This piece carries the gearmotor of a greenhouse trolley and closes one end of its chain space against twine. Sizes are x along the trolley, y from its middle and z from the floor; the driven axle is at x 760.

- It is welded between two chassis walls with faces at y ±173. Its underside is at z 60.
- The motor's foot is at z 63, with four M8 threads at x 568.6 and 624.6, y 5 and 60. The motor must slide 8 mm along x to tighten the chain.
- Chain pull is up to 0.9 kN; the motor weighs 7.7 kg.
- The chain runs at y 100. When taut, the underside of its lower run passes x 672 at z 66.5.
- A pan closes the space beyond x 672 from below. Two M6 screws hold it at x 653, y ±100.
- Flat covers rest at z 202.5, with four M6 screws at x 491, y ±30 and ±120.
- The closing face lies between x 500 and the cable entry at x 527. A cable passes it at y -70, z 133, in a grommet for a 20 mm hole.
- 300 a year.

One folded sheet does all three jobs: floor, closing wall and cover ledge. It is 3 mm S235, laser cut and bent twice, which needs no tooling at 300 a year and welds straight to the walls.

The wall stands at x 510, clear of the cable entry. It also stiffens the floor across its 346 mm span. At the top it turns away from the motor into a 32 mm lip, so the cover screws stay outside the drive space and the motor can still be lifted out.

The four motor holes are slots, 9 mm wide with 8 mm between end centres, lying along the chain's pull. The pan and cover screws get 8 mm holes for the pilots of M6 weld nuts, because 3 mm of sheet holds too little thread for covers that come off often. A 20 mm hole in the wall takes the cable's grommet.

The floor's end is notched under the chain, from x 650 to 672 and from y 85 to 115. The taut lower run would clear a plain end by only 3 mm, and so it would a weld nut at y 100, which stands 5 mm high. But the usual sag of 2% is 3.4 mm on its 171 mm, so the slack chain would rub on both. The pan's lip lies under the floor from x 644 on, with its top at z 60: it closes the notch against twine and leaves the taut chain 6 mm, and the slack one over 2.5 mm.

For the same reason one pan screw leaves the brief's place: its hole is at y 130 here, not y 100. The pan's designer is asked to move the pan's hole at x 653 outward by the same 30 mm. The screw at y -100 stays.

The part in FreeCAD (millimetres):

```python
"""Motor tray."""

import math
import FreeCAD as App
import Part
from FreeCAD import Vector

THIN = 1.52
SHEET, SHEET_R = 3.04, 3.5
CLEAR = {3: 3.2, 5: 5.5, 6: 6.6, 8: 9, 10: 11, 12: 13.5}  # clearance hole for each screw size
NUT_HOLE = {6: 8, 8: 10.5}  # pilot hole for a DIN 929 weld nut
SKIRT_Z = 60
WALL_Y = 173  # faces of the chassis walls, to each side of the middle
FLOOR_Z = SKIRT_Z + SHEET
MOTOR_TRAY_X = (510, 672)
CROSS_SCREW = 19  # from the floor's end to the pan screws, and from the wall to the cover screws
PAN_SCREW_Y = (-100, 130)  # the second one's weld nut stands clear of the chain
GUARD_Z, GUARD_LIP, GUARD_SCREW_Y = 204, 32, (30, 120)  # drive covers
FLANGE_D = 163
AXLE_X, AXLE_Z = 760, FLANGE_D / 2
CHAIN_C, CHAIN_Y = 171.3, 100
CHAIN_NOTCH = (22, 30)  # x, y; in the floor's end, where the slack chain sags
MOTOR_H = 70
MOTOR_BOLTS = [(x, y) for x in (-28, 28) for y in (5, 60)]
MOTOR_PLUG = (-70, -70, 0)  # where the cable enters, from the output shaft's axis
MOTOR_Z = FLOOR_Z + MOTOR_H
MOTOR_X = AXLE_X - math.sqrt(CHAIN_C**2 - (MOTOR_Z - AXLE_Z) ** 2)
EYE_HOLE = 20
X, Y, Z = Vector(1, 0, 0), Vector(0, 1, 0), Vector(0, 0, 1)
SIDES = (-1, 1)


def holes(points, d, axis=Z, reach=20):
    """Cutters for round holes at the points, reaching to each side of them."""
    return [Part.makeCylinder(d / 2, 2 * reach, p - axis * reach, axis) for p in points]


def span(size):
    return (-size / 2, size / 2)


def rounded(points, radii):
    """Face of a polygon, each corner with its own radius (0 keeps it sharp)."""
    edges, ends = [], []
    for i, (p, r) in enumerate(zip(points, radii)):
        if not r:
            ends.append((p, p, None))
            continue
        a = (points[i - 1] - p).normalize()
        b = (points[(i + 1) % len(points)] - p).normalize()
        half = a.getAngle(b) / 2
        reach = r / math.tan(half)
        middle = p + (a + b).normalize() * (r / math.sin(half) - r)
        ends.append((p + a * reach, p + b * reach, middle))
    for i, (start, end, middle) in enumerate(ends):
        if middle is not None:
            edges.append(Part.Arc(start, middle, end).toShape())
        edges.append(Part.LineSegment(end, ends[(i + 1) % len(ends)][0]).toShape())
    return Part.Face(Part.Wire(edges))


def slot(x, y, z, length, d):
    """Face of a slot along x, its length taken between the end centres."""
    h, r = length / 2, d / 2
    a, b = Vector(x - h, y - r, z), Vector(x + h, y - r, z)
    c, e = Vector(x + h, y + r, z), Vector(x - h, y + r, z)
    return Part.Face(Part.Wire([
        Part.LineSegment(a, b).toShape(),
        Part.Arc(b, Vector(x + h + r, y, z), c).toShape(),
        Part.LineSegment(c, e).toShape(),
        Part.Arc(e, Vector(x - h - r, y, z), a).toShape(),
    ]))


def bent(face, t, radius):
    """Section of a bent sheet: one face runs through the points, the metal lies to its left."""
    lefts = [(b - a).normalize().cross(Y) for a, b in zip(face, face[1:])]
    mitres = [(m + n) * (1 / (1 + m.dot(n))) for m, n in zip(lefts, lefts[1:])]
    mitres = [lefts[0]] + mitres + [lefts[-1]]
    back = [p + m * t for p, m in zip(face, mitres)]
    face_r, back_r = [0], [0]
    for m, n in zip(lefts, lefts[1:]):
        left_turn = m.cross(n).y < 0
        face_r.append(radius + t if left_turn else radius)
        back_r.append(radius if left_turn else radius + t)
    face_r.append(0)
    back_r.append(0)
    return rounded(face + back[::-1], face_r + back_r[::-1])


def fold_xz(points, t, radius, ys):
    """A sheet bent through points (x, z), between two y."""
    section = bent([Vector(x, ys[0], z) for x, z in points], t, radius)
    return section.extrude(Y * (ys[1] - ys[0]))


def drive_wall(x0, x1):
    """A floor with a wall at x0, whose lip carries the drive covers."""
    lip = GUARD_Z - THIN - SHEET
    sheet = fold_xz([(x0 - GUARD_LIP, lip), (x0, lip), (x0, SKIRT_Z), (x1, SKIRT_Z)], SHEET, SHEET_R, span(2 * WALL_Y))
    return sheet.cut(holes([Vector(x0 - CROSS_SCREW, s * y, lip) for s in SIDES for y in GUARD_SCREW_Y], NUT_HOLE[6]))


def make_motor_tray():
    """The slots let the gearmotor slide to tighten the chain."""
    x0, x1 = MOTOR_TRAY_X
    floor = drive_wall(x0, x1)
    openings = [slot(MOTOR_X + x, y, SKIRT_Z, 8, CLEAR[8]) for x, y in MOTOR_BOLTS]
    # the pan's lip closes this notch from below
    dx, dy = CHAIN_NOTCH[0], CHAIN_NOTCH[1] / 2
    corners = [(-dx, -dy), (dx, -dy), (dx, dy), (-dx, dy)]
    openings.append(rounded([Vector(x1 + x, CHAIN_Y + y, SKIRT_Z) for x, y in corners], [3] * 4))
    cutters = [face.extrude(Z * SHEET) for face in openings]
    cutters += holes([Vector(x1 - CROSS_SCREW, y, SKIRT_Z) for y in PAN_SCREW_Y], NUT_HOLE[6])
    cutters += holes([Vector(x0, MOTOR_PLUG[1], MOTOR_Z)], EYE_HOLE, X, 2 * SHEET)
    return floor.cut(cutters)


result = make_motor_tray()
Part.show(result)
```
